- First reduction of the lift that stands a toy truck up as a robot. It must also hold the robot up with the motor off.
- Datum: the motor's front face, on the shaft's axis.
- Motor shaft: 2 mm, knurled, 7 mm long. It turns at 8,000 rpm with 1.3 mN m, in both directions.
- Mates with an acetal wheel of 28 teeth, module 0.5 and 3 mm face. The wheel's axis crosses 7.5 mm ahead of the datum and 10 mm to the side.
- Room along the shaft: 1.7 to 14 mm from the datum.
- Thrust: about 3 N either way when the lift is blocked.
- The mould shop has straight side cores but no unscrewing ones.
- Greased, in a closed case; 60,000 a year.

Holding without power calls for a low lead angle, so the worm has a single start. The 10 mm centres leave a pitch diameter of 6 mm beside the 14 mm wheel, and atan(0.5 / 6) gives 4.8°. That should lock on greased plastic, which a test must confirm.

PA6 runs against the acetal wheel, as unlike plastics wear each other less. The low lead also lets the mould part straight through the axis, so nothing has to unscrew. A slide cores the 1.96 mm bore, which presses onto the 2 mm shaft.

The worm is 10 mm long and centred on the wheel. The shaft reaches only 4.5 mm into it and ends 0.5 mm short of the middle of the mesh. About 1.4 mm of plastic under the thread carries the 3 N from there, and I accept that overhang.

The model, in build123d:

```python
"""Worm, along z on the motor shaft's axis. z = 0 is its end toward the motor, 2.5 mm ahead of the motor's front face."""

import math
from build123d import *

DRAFT = 0.6  # degrees
CLEAR = 2.6
GEAR_TIGHT = 1.96  # bore that presses onto the motor's 2 mm shaft
WORM_D = 6
WORM_LENGTH = 10
WORM_MODULE = 0.5
PLANES = {"x": (Plane.YZ, 1), "y": (Plane.XZ, -1), "z": (Plane.XY, 1)}  # sketches lie in (y, z), (x, z) and (x, y)


def outline(corners, inset=0.0):
    """A sketch from its corners, (u, v) or (u, v, radius); inset moves all its edges inward."""
    points = [Vector(c[0], c[1]) for c in corners]
    if sum(a.cross(b).Z for a, b in zip(points, points[1:] + points[:1])) < 0:
        return outline(corners[::-1], inset)
    runs = []
    for k, p in enumerate(points):
        come, go = (p - points[k - 1]).normalized(), (points[(k + 1) % len(points)] - p).normalized()
        turn = math.atan2(come.cross(go).Z, come.dot(go))
        inward = Vector(-(come + go).Y, (come + go).X).normalized()
        p, sense = p + inward * (inset / math.cos(turn / 2)), math.copysign(1, turn)
        radius = corners[k][2] - sense * inset if len(corners[k]) > 2 and corners[k][2] else 0
        reach = radius * abs(math.tan(turn / 2))
        runs.append([p - come * reach, p + inward * (sense * radius * (1 / math.cos(turn / 2) - 1)), p + go * reach] if radius > 0.25 else [p])
    edges = []
    for run, after in zip(runs, runs[1:] + runs[:1]):
        edges += [Edge.make_three_point_arc(*run)] if len(run) > 1 else []
        edges += [Edge.make_line(run[-1], after[0])] if (run[-1] - after[0]).length > 1e-6 else []
    return Face(Wire(edges))


def disc(at, d):
    return Face(Wire.make_circle(d / 2, Plane((*at, 0))))


def prism(axis, sketch, start, end, taper=DRAFT, edge=0.0, bevel=0.0):
    """A sketch extruded along an axis; it narrows toward its end by the draft, and that end is rounded or chamfered."""
    plane, sense = PLANES[axis]
    way = plane.z_dir * (sense * math.copysign(1, end - start))
    face = plane.offset(sense * start) * sketch
    solid = Solid.extrude(face, way * abs(end - start))
    if taper:
        walls = [f for f in solid.faces() if abs(f.normal_at().dot(way)) < 0.5]
        solid = solid.draft(walls, Plane(face.center(), z_dir=way), taper)
    if edge or bevel:
        rim = solid.faces().sort_by(Axis((0, 0, 0), way))[-1].edges()
        solid = solid.fillet(edge, rim) if edge else solid.chamfer(bevel, None, rim)
    return solid


def rod(axis, at, d, start, end, taper=DRAFT, edge=0.0, bevel=0.0):
    """A boss, or the pin that cores a hole."""
    return prism(axis, disc(at, d), start, end, taper, edge, bevel)


def turned(profile):
    """A profile of (radius, z) corners revolved about z."""
    return Solid.revolve(Plane.XZ * outline(profile), 360, Axis.Z)


def pad(*solids):
    add(list(solids))


def pocket(*solids):
    add(list(solids), mode=Mode.SUBTRACT)


def bore(axis, at, d, mouth, end, reach=0.3, lead=0.3, slope=0.0):
    """A cored hole with a lead-in chamfer at its mouth; the core pin stands out of the mouth by reach."""
    plane, sense = PLANES[axis]
    depth, r = abs(end - mouth), d / 2
    frame = Plane(plane.offset(sense * mouth).from_local_coords(at), z_dir=plane.z_dir * (sense * math.copysign(1, end - mouth)))
    return frame * turned([(0, -reach), (r + lead, -reach), (r + lead, 0), (r, lead), (r - slope * depth, depth), (0, depth)])


def hole(axis, at, start, end, d=CLEAR):
    return rod(axis, at, d, start, end, 0)


WORM_LEAD = math.pi * WORM_MODULE


def worm_bore(reach=0.3):
    return bore("z", (0, 0), GEAR_TIGHT, 0, WORM_LENGTH + 1, reach)


r, lead, slope = WORM_D / 2, WORM_LEAD, math.tan(math.radians(20))
half = lambda radius: lead / 4 + 0.04 + (radius - r) * slope
root, out = r - 1.25 * WORM_MODULE, r + WORM_MODULE + 0.1
groove = Solid.sweep(Plane.XZ * outline([(root, -half(root)), (out, -half(out)), (out, half(out)), (root, half(root))]), Edge.make_helix(lead, lead, r), is_frenet=True)
with BuildPart() as part:
    pad(hole("z", (0, 0), 0, WORM_LENGTH, WORM_D + 1.8 * WORM_MODULE).rotate(Axis.Z, 45))
    for k in range(-1, math.ceil(WORM_LENGTH / lead) + 1):
        pocket(groove.moved(Pos(0, 0, k * lead)))
    pocket(worm_bore())

result = part.part
```
